- Top end of a walking robot's shin: joins a carbon tube to a sprung pivot. Datum: pivot axis, with x down the shin.
- Pivot: a 15 mm pin with a flat, 6 mm wide, at mid-length. It must turn with this part, in bushes whose flanges stand 26 mm apart. The fork round them has a 22 mm radius.
- Tube: 40 mm outside, 37 inside, on the shin's centreline; starts at x = 48, with a 3 mm cross hole at x = 70 that keeps it clocked.
- A clamp collar sits on the tube from x = 90.
- A 10 mm cable sleeve ends in a 12 × 7 mm rubber bush on the outer side; its 4 mm lead runs on down the tube.
- Hard landing: 2.5 kN at the pivot and 134 N m of bending at x = 90.
- 20 needed a year; indoor use.

Most of this part is round about the tube's axis, so I turn it from 50 mm bar of 7075-T6 and mill only the lug.

The sleeve is 48 mm across and reaches from x = 24, clear of the fork's 22 mm radius, to the collar at 90. Its socket is 42 mm deep and 40.2 wide, which leaves 0.1 mm all round for glue. The 3.9 mm wall sees 134,000 / 5,516 = 24 MPa. A dowel at x = 70 clocks the tube while the glue sets.

The lug is 24 mm thick, with 23 mm bosses that bring it to 25.9, so only they run on the flanges, with 0.1 mm of play. An M5 set screw bears on the pin's flat and makes it turn with the shin.

Above the socket a 34 mm hollow meets a 12 mm port at x = 38. There the lead can bend into the tube without passing the pivot.

CAD program (build123d, mm):

```python
"""Shin head."""

import math
from build123d import *

REAMED = 0.02  # dowel holes: under size to hold, over size to slip
TUBE_GLUE = 0.2
LEAD = 0.5  # lead-in chamfers
FORK_IN = 14
LUG_W, LUG_R, LUG_BOSS, LUG_PLAY = 24, 18, 23, 0.05
PIN_D = 15
PIVOT_BUSH = (17, 9, 23, 1)
PIN_SCREW = (5, 10)
SHIN_SCREW_TURN = -90
TUBE_PIN = (3, 8)  # a dowel clocks each fitting on its tube
HEAD_PIN = 70
SHIN_TUBE = (40, 37)
HEAD_D, HEAD_FROM, HEAD_TUBE, HEAD_TO, HEAD_PORT = 48, 24, 48, 90, 38
PORT_D = 12
HOLLOW_D = 34
ALONG = Plane.YZ  # extrudes along X; its x and y are the piece's Y and Z


def link(frame, spot=(0, 0), angle=0, z=0):
    return frame * Pos(*spot, z) * Rot(0, 0, angle)


def discs(d, *spots):
    with BuildSketch() as sketch:
        with Locations(*(spots or [(0, 0)])):
            Circle(d / 2)
    return sketch.sketch


def patch(x0, x1, y0, y1, radius=0):
    with BuildSketch() as sketch:
        with Locations(((x0 + x1) / 2, (y0 + y1) / 2)):
            RectangleRounded(abs(x1 - x0), abs(y1 - y0), radius) if radius else Rectangle(abs(x1 - x0), abs(y1 - y0))
    return sketch.sketch


def section(*corners):
    """Half a section through a round piece, from (r, z) corners; a third number chamfers that corner."""
    points = []
    for before, here, after in zip(corners[-1:] + corners[:-1], corners, corners[1:] + corners[:1]):
        spot = Vector(here[:2])
        points += [spot + (Vector(other[:2]) - spot).normalized() * here[2] for other in (before, after)] if len(here) > 2 else [spot]
    points = [p for p, q in zip(points, points[1:] + points[:1]) if (p - q).length > 1e-6]
    with BuildSketch(Plane.XZ) as sketch:
        Polygon(*points, align=None)
    return sketch.sketch


def pad(sketch, z0, z1, on=Plane.XY, mode=Mode.ADD):
    extrude(on.offset(z0).location * sketch, amount=z1 - z0, dir=on.z_dir, mode=mode)


def pocket(sketch, z0, z1, on=Plane.XY):
    pad(sketch, z0, z1, on, Mode.SUBTRACT)


def turn(*corners, on=Plane.XY, mode=Mode.ADD):
    revolve(on.location * section(*corners), axis=Axis(on.origin, on.z_dir), mode=mode)


def drill(spots, d, z0, z1, on=Plane.XY):
    pocket(discs(d, *spots), z0, z1, on)


def socket(d, mouth, floor, on=Plane.XY, lead=LEAD):
    """A bore with a lead-in chamfer."""
    inward = math.copysign(lead, floor - mouth)
    turn((0, mouth), (d / 2 + lead, mouth), (d / 2, mouth + inward), (d / 2, floor), (0, floor), on=on, mode=Mode.SUBTRACT)


def at(x, y, on=Plane.XY):
    return Plane(on.from_local_coords((x, y, 0)), on.x_dir, on.z_dir)


def lug_bosses(spot, screw_turn):
    """The faces that run on the bushes' flanges, chamfered to lead into the fork; the pin's bore, and its set screw's thread."""
    half = FORK_IN - PIVOT_BUSH[3] - LUG_PLAY
    turn((0, -half), (LUG_BOSS / 2, -half, 0.4), (LUG_BOSS / 2, half, 0.4), (0, half), on=at(*spot))
    for side in (-1, 1):
        socket(PIN_D, side * half, 0, at(*spot))
    drill([(0, 0)], PIN_SCREW[0], 0, LUG_R + 1, Plane(link(Location(), spot, screw_turn) * ALONG.location))


def tube_pin_hole(x, radius, y=0):
    drill([(x, y)], TUBE_PIN[0] - REAMED, 0, radius)


with BuildPart() as head:
    pad(discs(2 * LUG_R) + patch(0, HEAD_FROM, -LUG_R, LUG_R), -LUG_W / 2, LUG_W / 2)
    turn((0, HEAD_FROM), (HEAD_D / 2, HEAD_FROM), (HEAD_D / 2, HEAD_TO, LEAD), (0, HEAD_TO), on=ALONG)
    lug_bosses((0, 0), SHIN_SCREW_TURN)
    socket(SHIN_TUBE[0] + TUBE_GLUE, HEAD_TO, HEAD_TUBE, ALONG)
    drill([(0, 0)], HOLLOW_D, HEAD_TUBE, HEAD_FROM + 5, ALONG)
    drill([(HEAD_PORT, 0)], PORT_D, HEAD_D / 2, 0)
    tube_pin_hole(HEAD_PIN, HEAD_D / 2)

result = head.part
```
